The connector plate at the back of a robot's base must keep out dust and splashes (IP54), and this part seals it against the cast base. Measured from the plate's centre, the plate is 270 × 146 mm with 6 mm corners, and the opening behind it is 236 × 112 mm with 10 mm corners. Eight M5 screws pass through at 42 and 127 mm to each side and 65 mm above and below; tightened, they leave 0.8 mm between the two faces. Technicians take the plate off for wiring, and 300 are needed a year.

The joint needs an unbroken soft ring that survives being opened. I cut it from 1 mm NBR sheet, which the 0.8 mm gap squeezes by a fifth. Laser cutting needs no tool, so 300 a year is no burden.

The outside follows the plate and the window follows the opening, which leaves a band 17 mm wide all round. The eight 5.5 mm holes lie inside that band, with 5.25 mm of rubber outside each hole and 6.25 mm inside it. The seal therefore passes each screw on its inner side, and water that creeps in along a thread still meets rubber. The screws also hold the ring in place while the plate is offered up.

The model, in FreeCAD:

```python
"""Panel gasket."""

import FreeCAD as App
import Part
from FreeCAD import Vector


def grid(xs, ys):
    return [(x, y) for x in xs for y in ys]


CLEAR = {3: 3.4, 4: 4.5, 5: 5.5, 6: 6.6, 8: 9, 10: 11, 12: 13.5}  # ISO 273 medium
GASKET = 1
PANEL = (270, 146, 6)
PANEL_WINDOW = (236, 112, 10)
PANEL_TAPS = grid((-127, -42, 42, 127), (-65, 65))


def panel(width, height, radius):
    plate = Part.makeBox(width, height, GASKET, Vector(-width / 2, -height / 2, 0))
    corners = [e for e in plate.Edges if e.BoundBox.ZLength > GASKET / 2]
    return plate.makeFillet(radius, corners)


holes = [Part.makeCylinder(CLEAR[5] / 2, GASKET, Vector(x, y, 0)) for x, y in PANEL_TAPS]
gasket = panel(*PANEL).cut([panel(*PANEL_WINDOW), *holes])

result = gasket
Part.show(result)
```
